We need the propeller that turns anticlockwise, seen from above, on a 54 g quadcopter. Each aircraft has two of them, so 400,000 a year.

It goes straight onto a motor shaft 1.0 mm in diameter that stands 5.5 mm above the motor's face. Keep at least 1 mm above that face, as the front bush stands 0.5 mm proud. The motor gives 17,000 rpm per volt, has 0.5 ohm and gets 3.3 V at most; expect 39,000 rpm and 1.0 mN m at full throttle.

It must lift 13.6 g in hover and about 20 g flat out. Around it is a guard with a bore of 46.4 mm, and a cage whose underside is 11.9 mm above the motor's face out to radius 16.5 mm, and bows down to about 10.1 mm over the blade tips. It will strike curtains and walls, and owners replace it at home.

PP bends on a strike where a stiffer plastic would chip, and a two-blade propeller moulds in one shot with its hub.

At 42 mm across, the tips clear the guard by 2.2 mm. The pitch is 22 mm, with the root's angle held to 32°. The chord is widest, 6.8 mm in plan, at radius 12. Thrust is an estimate until it is measured.

The blade is 0.8 mm thick at its crest so that the mould fills, and runs out to 0.2 mm at both edges, where the mould parts. At 39,000 rpm (4,084 rad/s) its pull at the hub is about 900 kg/m³ × 4,084² × 360 mm² (chord × radius summed along the blade, over the chord at the hub) = 5.4 MPa, which is low for PP.

The hub is 3.8 mm across. Its bore, 0.95 ± 0.03 mm, is 0.02 to 0.08 mm tight and is all that holds the propeller, so it gets gauged. The bore is 4.1 mm deep: the shaft's end stops the hub 1.4 mm above the motor.

Only a mark tells this propeller from the aircraft's clockwise ones, which have the same size and colour. An owner who swaps them gets a rotor that pushes down, and the aircraft tips over at take-off. So each blade has a raised A on its upper face at radius 8, 2 mm high and 0.1 mm proud. Both blades have it, which keeps the balance. The clockwise propeller's designer is asked for a B of the same size in the same place. L and R would be read as the aircraft's sides, and each side has one propeller of either hand. The owner's instructions need to show A at front right and rear left, and B at the other two corners.

The part in CadQuery (millimetres):

```python
"""Propeller CCW. z = 0 is the hub's underside, 1.4 mm above the motor's face."""

import math
import cadquery as cq

HUB_D = 3.8
HUB_H = 6
HUB_BORE_D = 0.95
HUB_BORE_DEPTH = 4.1
PROP_R, PROP_PITCH, ROOT_ANGLE, BLADE_Z, BLADE_RISE, BLADE_CAMBER = 21, 22, 32, 3.3, 0.5, 0.03
BLADE_ROWS = [  # radius, leading and trailing edge
    (1, 1.4, -1.4), (4, 2, -2), (8, 2.8, -3.1), (12, 3.2, -3.6), (16, 2.95, -3.05), (18.5, 2.4, -2.3), (20.2, 1.6, -1.4), (PROP_R, 0.6, -0.5)]
BLADE_T, BLADE_CREST, BLADE_WALL = 0.8, 0.42, 0.7  # at its crest, that share of the chord back, and the least that fills between nose and tail
BLADE_NOSE, BLADE_TAIL, BLADE_EDGE = 0.6, 1.2, 0.2  # a round nose and a tapered tail run out to the land on which the mould parts
MARK_R, MARK_PROUD = 8, 0.1  # a raised A on each blade; the clockwise propeller is to have a B
MARK_STROKES = [  # its legs and its bar
    [(1, -1), (0.25, 1), (-0.25, 1), (-1, -1), (-0.55, -1), (0, 0.47), (0.55, -1)], [(-0.5, -0.55), (0.5, -0.55), (0.5, -0.15), (-0.5, -0.15)]]


def tan(degrees):
    return math.tan(math.radians(degrees))


def blade_line(x, y):
    """Height of a blade's middle surface; the leading edge lies toward +y."""
    slope = min(PROP_PITCH / (2 * math.pi * max(x, 1)), tan(ROOT_ANGLE))
    return BLADE_Z + BLADE_RISE * x / PROP_R + slope * y - BLADE_CAMBER * y * y, math.hypot(1, slope)


def blade_face(x, leading, trailing, side):
    """Points across a blade's upper (1) or lower (-1) face, from the leading edge back. Nose and tail shorten in the tip."""
    chord = leading - trailing
    share = min(1, chord / (BLADE_ROWS[0][1] - BLADE_ROWS[0][2]))
    aerofoil = [(leading, BLADE_EDGE), (leading - share * BLADE_NOSE / 3, BLADE_EDGE + 0.6 * (BLADE_WALL - BLADE_EDGE)), (leading - share * BLADE_NOSE, BLADE_WALL),
                (leading - BLADE_CREST * chord, BLADE_WALL + share * (BLADE_T - BLADE_WALL)), (trailing + share * BLADE_TAIL, BLADE_WALL), (trailing, BLADE_EDGE)]
    points = []
    for y, thickness in aerofoil:
        z, stretch = blade_line(x, y)
        points.append((y, z + side * stretch * thickness / 2))
    return points


def make_propeller_anticlockwise():
    sections = []
    for row in BLADE_ROWS:
        top, bottom = blade_face(*row, 1), blade_face(*row, -1)
        section = (
            cq.Workplane("YZ", origin=(row[0], 0, 0))
            .moveTo(*top[0])
            .spline(top[1:3], includeCurrent=True)
            .spline(top[3:5], includeCurrent=True)
            .lineTo(*top[5])
            .lineTo(*bottom[5])
            .lineTo(*bottom[4])
            .spline([bottom[3], bottom[2]], includeCurrent=True)
            .spline([bottom[1], bottom[0]], includeCurrent=True)
            .close()
        )
        sections.append(section.val())
    blade = cq.Workplane(obj=cq.Solid.makeLoft(sections))

    # the blade once more, a little higher, cut to the letter
    mark = cq.Workplane("XY", origin=(MARK_R, 0, 0))
    for stroke in MARK_STROKES:
        mark = mark.polyline(stroke).close().extrude(HUB_H)
    mark = mark.intersect(blade.translate((0, 0, MARK_PROUD)))

    # the hub's domed top leaves the shoulder along (-0.1, 1)
    shoulder = (HUB_D / 2 - 0.03, HUB_H - HUB_D / 2 + 0.3)
    start = math.atan2(1, -0.1)
    chord = math.atan2(HUB_H - shoulder[1], -shoulder[0])
    reach = math.hypot(shoulder[0], HUB_H - shoulder[1]) / 2 / math.cos((chord - start) / 2)
    middle = (shoulder[0] + reach * math.cos((start + chord) / 2), shoulder[1] + reach * math.sin((start + chord) / 2))
    propeller = (
        cq.Workplane("XZ")
        .moveTo(0, 0)
        .lineTo(HUB_D / 2, 0)
        .lineTo(*shoulder)
        .threePointArc(middle, (0, HUB_H))
        .close()
        .revolve(360, (0, 0, 0), (0, 1, 0))
    )
    for angle in (0, 180):
        propeller = propeller.union(blade.rotate((0, 0, 0), (0, 0, 1), angle))
        propeller = propeller.union(mark.rotate((0, 0, 0), (0, 0, 1), angle))

    bore = (
        cq.Workplane("XZ")
        .polyline([(0, 0), (HUB_BORE_D / 2 + 0.3, 0), (HUB_BORE_D / 2, 0.3), (HUB_BORE_D / 2, HUB_BORE_DEPTH), (0, HUB_BORE_DEPTH)])
        .close()
        .revolve(360, (0, 0, 0), (0, 1, 0))
    )
    return propeller.cut(bore)


result = make_propeller_anticlockwise()
```
